- Drives the rod of a double-acting air cylinder, bore 50 H8, and triggers magnetic switches outside it. Each millimetre of length counts in the whole unit.
- Datum: the rod-side face, which strikes a rubber ring 42 in diameter. A 29 mm hub then reaches 4.1 past the face, plus 0.9 of squeeze.
- Rings to carry: magnet 49.4 × 41 × 5, seal 50 × 41 × 2.55, wear ring 50 × 47 × 2.5.
- Rod: 20 mm shank to a shoulder at 7.0, a 10.2 neck with an O-ring 10 × 1.5 to 9.5, then M12 × 1.25 to 21.1.
- The rear face holds a rubber ring 42 × 27.5 × 2.5.
- That ring strikes the rear plug, whose face is then 17.4 from the datum, less the squeeze. The plug's hollow is 30 wide to a depth of 2.2, then 19 wide to 5.3.
- Loads from the rod, as its load is stopped: 4.1 kN push, 4.2 kN pull on the thread.
- 1,500 a year.

Length is the contest here. The three rings need 10.5 mm of groove; with lands of 1.2, and 0.8 beside the shallow wear ring groove, the rim comes to 14.9.

The rest nests inside it. A recess 30 mm wide and 5.4 deep takes the facing hub with 1.3 to spare. Behind it a 1.6 mm pilot centres the rod, and a 12.6 mm seat squeezes the O-ring on its neck.

That leaves too little thread within the rim, so a slim 18 mm boss carries it on to 21.4. About 10.5 mm of full thread engages. A 29 mm bead behind the rear face keeps the rubber ring in its groove.

6061-T6 is light and does not shunt the magnet's field. Ring grooves, pilot and thread are turned in one chucking so that they run true. Two 3 mm holes on a 36 mm circle take a pin spanner for tightening.

The part in CadQuery (millimetres):

```python
"""Piston."""

import cadquery as cq

BORE = 50
STROKE = 75
ROD_SIZE = 20
EDGE = 0.3  # broken edges and small lead-ins
BODY_L = 40.5 + STROKE
SEAT_DEPTH = 10.3
BUMPER_ID = 27.5
BUMPER_T = 2.5
HUB_D, RECESS_D = 29, 30
HUB_CLEAR = 1.3  # a hub stays clear of its recess's floor with the bumper squeezed
HUB_L = 6.6  # whole length of the facing hub; its rubber ring surrounds the first BUMPER_T of it
PISTON_D = BORE - 0.5
PISTON_LAND = 1.2
WEAR_LAND = 0.8  # between seal and wear ring, whose groove is shallow
MAGNET_ID = 41
MAGNET_W = 5
PISTON_GROOVE_D, PISTON_GROOVE_W = 41, 2.8
WEAR_ID = 47
WEAR_W = 2.5
RING_PLAY = 0.1  # of magnet and wear ring along their grooves
PISTON_LEAD = 0.6  # chamfer on the end that goes into the bore first
BEAD_L = 0.9  # the rear hub beyond its bumper
BOSS_D, BOSS_L = 18, 6.5  # carries the thread on past the piston's rear face; slim, so that the plug stays thick
PILOT_DEPTH = 1.6  # the rod's full diameter centres the piston
ROD_RING_SEAT = 12.6
SPANNER_D, SPANNER_DEPTH, SPANNER_PITCH = 3, 3, 36  # holes for a pin spanner
TAIL_D = 12
TAIL_NECK_W = 2.5
PLUG_X = BODY_L - SEAT_DEPTH
RECESS_DEPTH = HUB_L - BUMPER_T + HUB_CLEAR
PISTON_X = SEAT_DEPTH + BUMPER_T + STROKE
PISTON_L = PLUG_X - BUMPER_T - PISTON_X
MAGNET_AT = PISTON_LAND
PISTON_GROOVE_AT = MAGNET_AT + MAGNET_W + RING_PLAY + PISTON_LAND
WEAR_AT = PISTON_GROOVE_AT + PISTON_GROOVE_W + WEAR_LAND
PISTON_GROOVES = [  # start, width, floor diameter
    (MAGNET_AT, MAGNET_W + RING_PLAY, MAGNET_ID),
    (PISTON_GROOVE_AT, PISTON_GROOVE_W, PISTON_GROOVE_D),
    (WEAR_AT, WEAR_W + RING_PLAY, WEAR_ID),
    (PISTON_L, BUMPER_T, BUMPER_ID),
]
PILOT_FLOOR = RECESS_DEPTH + PILOT_DEPTH


def turned(outline):
    """Round piece from (x, diameter) corners, revolved about X."""
    half = [(x, d / 2) for x, d in outline]
    return cq.Workplane("XY").polyline(half).close().revolve(360, (0, 0, 0), (1, 0, 0))


def groove(start, width, d_from, d_to):
    """Ring that cuts a plain groove between two diameters."""
    return turned([(start, d_from), (start + width, d_from), (start + width, d_to), (start, d_to)])


def recess(depth):
    """The hollow in the rod-side face that takes the hub opposite."""
    return [(0, RECESS_D + 2 * EDGE), (EDGE, RECESS_D), (depth, RECESS_D)]


def piston_outside():
    bead, end = PISTON_L + BUMPER_T + BEAD_L, PISTON_L + BOSS_L
    return [
        (0, PISTON_D - 2 * EDGE), (EDGE, PISTON_D), (PISTON_L - PISTON_LEAD, PISTON_D), (PISTON_L, PISTON_D - 2 * PISTON_LEAD),
        (PISTON_L, HUB_D), (bead - EDGE, HUB_D), (bead, HUB_D - 2 * EDGE), (bead, BOSS_D), (end - EDGE, BOSS_D), (end, BOSS_D - 2 * EDGE),
    ]


def piston_inside():
    """From the rod side: recess, pilot, shoulder, the O-ring's seat, and the start of the thread."""
    seat_end = PILOT_FLOOR + TAIL_NECK_W
    return recess(RECESS_DEPTH) + [
        (RECESS_DEPTH, ROD_SIZE + 2 * EDGE), (RECESS_DEPTH + EDGE, ROD_SIZE), (PILOT_FLOOR, ROD_SIZE), (PILOT_FLOOR, ROD_RING_SEAT + 2 * EDGE),
        (PILOT_FLOOR + 2 * EDGE, ROD_RING_SEAT), (seat_end, ROD_RING_SEAT), (seat_end + (ROD_RING_SEAT - TAIL_D) / 2, TAIL_D),
    ]


piston = turned(piston_outside() + [(PISTON_L + BOSS_L, TAIL_D)] + piston_inside()[::-1])
for start, width, floor in PISTON_GROOVES:
    piston = piston.cut(groove(start, width, floor, BORE))
spanner_holes = (
    cq.Workplane("YZ")
    .pushPoints([(-SPANNER_PITCH / 2, 0), (SPANNER_PITCH / 2, 0)])
    .circle(SPANNER_D / 2)
    .extrude(SPANNER_DEPTH)
)
piston = piston.cut(spanner_holes)

result = piston
```
